A trigger's fork pushes a surgical instrument's rod through this end piece, and the rod must be free to spin in the fork. Measuring rearward from the piece's front face, the fork is centred at 9.35 mm. It is round in side view, 4.5 mm across, and 4.2 mm wide with a 2.2 mm slit. The rod enters the front face by 5.5 mm; it is threaded M3 × 0.5 and ends in a 2.3 mm point 2 mm long. A return spring, 5.2 mm outside and 4.0 mm inside, presses on the same face with 8 to 14 N. Everything runs in a 5.5 mm bore, closed by a plug at 13.85 mm. The fork pushes forward with up to 900 N and pulls back only when the hand opens the trigger. Steam at 134 °C; 1,500 a year.

The piece is a spool: collar, neck and rim. It is turned from 420 stainless and hardened, because the fork slides on the collar's rear face under the full push.

The collar is 5.3 mm across, which slides in the 5.5 mm bore and backs the whole spring. It is 7 mm long: 5.5 mm for the rod's socket and 1.5 mm of floor. The rod's point bottoms on that floor, so the thread doesn't carry the push.

The neck is 4.7 mm long and 1.8 mm across. That gives the fork 0.2 mm of play lengthwise and the slit 0.4 mm, enough to spin freely. It can be this thin because the closing force never passes through it.

The rim is 1.5 mm thick and serves to pull the rod back. A driver slot across it, 1 mm wide and 0.6 mm deep, lets the piece be screwed tight from behind. At 13.2 mm overall it clears the plug by 0.65 mm.

The model, in OpenSCAD:

```openscad
// Rod end. The fork pushes the collar and pulls the rim, and the neck spins between its prongs.

$fn = 96;

EDGE = 0.3;  // chamfer of turned ends
DRIVER_H = 0.6;
DRIVER_W = 1;  // as wide as the smallest cutter
FORK_D = 4.5;
ROD_D = 3;
ROD_PITCH = 0.5;
ROD_IN = 5.5;
ROD_TAPPED = 4.7;
END_D = 5.3;
COLLAR_L = 7;
NECK_D = 1.8;
NECK_L = FORK_D + 0.2;
RIM_L = 1.5;
END_L = COLLAR_L + NECK_L + RIM_L;

EPS = 0.01;

module rod_socket() {
    translate([0, 0, -EPS]) {
        cylinder(d = ROD_D, h = ROD_TAPPED + EPS);
        cylinder(d = ROD_D - ROD_PITCH, h = ROD_IN + EPS);
    }
}

module turned_end() {
    rotate_extrude()
        polygon([
            [0, 0],
            [END_D / 2, 0],
            [END_D / 2, COLLAR_L],
            [NECK_D / 2, COLLAR_L],
            [NECK_D / 2, COLLAR_L + NECK_L],
            [END_D / 2, COLLAR_L + NECK_L],
            [END_D / 2, END_L - EDGE],
            [END_D / 2 - EDGE, END_L],
            [0, END_L]
        ]);
}

module end() {
    difference() {
        rotate([0, 90, 0])
            difference() {
                turned_end();
                rod_socket();
            }
        translate([END_L, 0, 0])
            cube([2 * DRIVER_H, 2 * END_D, DRIVER_W], center = true);
    }
}

end();
```
